We need a cover for the side openings in the base of a small bench robot. There is one opening on each side, and the second is the first turned half round the upright axis, so one design should do for both: 3,000 a year.

Measure from the point where the upright axis meets the base's underside, with x forward, z up and y outward. The cover sits on a machined face at y = 66. The opening runs from x = -42 to 42 and z = 30 to 114. M3 threads stand at x = ±51, z = 41 and 127. The face ends at z = 144; from there the base's deck goes on up to z = 152, its edge less than 1 mm further in. Below, the foot's top is at z = 16 and reaches out to y = 80; please stay inside that edge. M8 cap screws with 16 mm washers hold the foot down at x = ±67.5, y = 67.5. Above, a table of 70 mm radius turns from z = 153 upward.

It is a dry laboratory, IP30. Fitters take the cover off with a hexagon key, and people lean on it.

At 3,000 a year a mould pays, so the cover is injection moulded in flame-retardant ABS with a 2.5 mm wall. The second opening is the first turned half round, so the same moulding fits there too.

The cover is 116 mm wide and runs from z = 18 to 152. That leaves 2 mm over the foot and 1 mm under the turning table. A flat panel of this size would give when leaned on, so the face is crowned to a 220 mm radius. It stands 13 mm off the base in the middle, 1 mm inside the foot's edge, and about 5 mm at the sides.

Each screw goes through a solid pillar that rests on the casting, so tightening doesn't bend the shell. The head sits 2.5 mm above the seat in a 6.8 mm well, nearly 3 mm below the surface. The outer edge is rounded to 3.5 mm, and the side walls have 1.5° of draft.

The model, in build123d:

```python
"""Base cover, drawn for the side where outward is -y: it sits on the base at y = -66."""

import math
from build123d import *

DRAFT = 1.5
COVER_WALL = 2.5
WELL_D, PILLAR_D = 6.8, 6.2  # the screw wells, and the pillars where a head sits more than 4 over its seat; here it sits 2.5 over it, and the pillars are 10 wide
BASE_W = 66
DECK_H = 152
SIDE_COVER_HALF, SIDE_COVER_Z, SIDE_COVER_CROWN, SIDE_COVER_R = 58, 18, 79, 220
SIDE_SCREWS = [(x, z) for x in (-51, 51) for z in (41, 127)]
ARM_NEAR = -53
ARM_FAR = 59
BELT_COVER_SCREWS = [(-14, 178), (2.5, 123), (-48, 83), (33, 66)]
CABLE_COVER_SCREWS = [(35, 40), (-46, 40), (20, 186), (-18, 186)]
ELBOW_W = 43
ELBOW_COVER_SCREWS = [(-52, 37), (43, 38)]
FOREARM_W = 33
FOREARM_COVER_SCREWS = [(x, z) for x in (91, 239) for z in (18, 82)]
X, Y, Z = Vector(1, 0, 0), Vector(0, 1, 0), Vector(0, 0, 1)
CUT = Mode.SUBTRACT


def seat(point, way):
    """A place on a face: z points out of the face, x lies along the part's x, or along its y on faces that look forward or back."""
    return Location(Plane(point, x_dir=Y if abs(way.X) > 0.01 else X, z_dir=way))


def on_side(points, y):
    """Seats at (x, z) points of a side face."""
    return [seat((x, y, z), Y if y > 0 else -Y) for x, z in points]


def oblong(u0, u1, v0, v1, r):
    return [(u0 + r, v0 + r, r), (u1 - r, v0 + r, r), (u1 - r, v1 - r, r), (u0 + r, v1 - r, r)]


def outline(circles, inset=0):
    """The face inside tangents and arcs that run round the circles."""
    rounds = [(Vector(u, v), r - inset) for u, v, r in circles]
    pairs = list(zip(rounds, rounds[1:] + rounds[:1]))
    normals = [math.atan2((q - p).Y, (q - p).X) - math.acos((r - s) / (q - p).length) for (p, r), (q, s) in pairs]
    touch = lambda p, r, a: p + Vector(math.cos(a), math.sin(a)) * r
    edges = []
    for k, ((p, r), (q, s)) in enumerate(pairs):
        a, b = normals[k - 1], normals[k]
        sweep = (b - a) % math.tau if r > 0 else -((a - b) % math.tau)
        edges += [Edge.make_three_point_arc(touch(p, r, a), touch(p, r, a + sweep / 2), touch(p, r, b)), Edge.make_line(touch(p, r, b), touch(q, s, b))]
    return Face(Wire(edges))


def lean(depth, draft=DRAFT):
    return abs(depth) * math.tan(math.radians(draft))


def slab(circles, y0, y1, edge=0, inset=0):
    """An (x, z) outline drawn from y0 to y1 with draft, its edge at y1 rounded."""
    solid = Solid.make_loft([(Plane.XZ.offset(-y) * outline(circles, inset + lean(y - y0))).outer_wire() for y in (y0, y1)], ruled=True)
    return solid.fillet(edge, solid.edges().group_by(Axis.Y)[0 if y1 < y0 else -1]) if edge else solid


def rod(d, start, way, length, draft=0):
    plane = Plane(start, z_dir=way)
    return Solid.make_cone(d / 2, d / 2 - lean(length, draft), length, plane) if draft else Solid.make_cylinder(d / 2, length, plane)


def turned(profile):
    """The solid of a (radius, z) profile."""
    return Solid.revolve(Face(Wire.make_polygon([(r, 0, z) for r, z in profile])), 360, Axis.Z)


def rimmed(circles, rim, top, edge, inset, start=0):
    """A slab from the rim to the top; once inset, it runs 1 past the rim, which it leaves open."""
    way, past = math.copysign(1, top - rim), bool(inset)
    return slab(circles, rim - way * past, top - way * inset, max(edge - inset, 0), start + inset - lean(past))


def base_cover_form(inset=0):
    flat = rimmed(oblong(-SIDE_COVER_HALF, SIDE_COVER_HALF, SIDE_COVER_Z, DECK_H, 5), -BASE_W, -SIDE_COVER_CROWN - 5, 0, inset)
    crowned = (flat & rod(2 * (SIDE_COVER_R - inset), (0, SIDE_COVER_R - SIDE_COVER_CROWN, 0), Z, 200)).solid()
    return crowned.fillet(3.5 - inset, crowned.faces().sort_by(Axis.Y)[0].edges())


def screw_well(head):
    """The hole in a pillar and the well for the screw's head."""
    return turned([(0, 0), (1.7, 0), (1.7 + lean(head, 0.6), head), (WELL_D / 2, head), (WELL_D / 2 + lean(20), head + 20), (0, head + 20)])


def cover_shell(form, seats, head, openings=(), ribs=()):
    """A shell with a pillar down to each screw's seat; the heads lie at that height over the seats."""
    r = WELL_D / 2 + 1.6
    pillar = [(PILLAR_D / 2, 0), (PILLAR_D / 2 + lean(head, 0.7), head - 2), (r, head - 2)] if head > 4 else [(r, 0)]
    post, within = turned([(0, 0), *pillar, (r + lean(22), head + 20), (0, head + 20)]), form(COVER_WALL / 2)
    with BuildPart() as cover:
        add(form())
        add(form(COVER_WALL), mode=CUT)
        for place in seats:
            add((place * post) & within)
        for rib in ribs:
            add(rib & within)
        add([place * screw_well(head) for place in seats], mode=CUT)
        for opening in openings:
            add(opening, mode=CUT)
    return cover.part


COVER_SEATS = {"belt": (on_side(BELT_COVER_SCREWS, ARM_NEAR), 25.5), "cable": (on_side(CABLE_COVER_SCREWS, ARM_FAR), 19), "elbow": (on_side(ELBOW_COVER_SCREWS, -ELBOW_W), 2.5),
               "forearm": (on_side(FOREARM_COVER_SCREWS, -FOREARM_W), 2.5), "base": (on_side(SIDE_SCREWS, -BASE_W), 2.5)}

result = cover_shell(base_cover_form, *COVER_SEATS['base'])
```
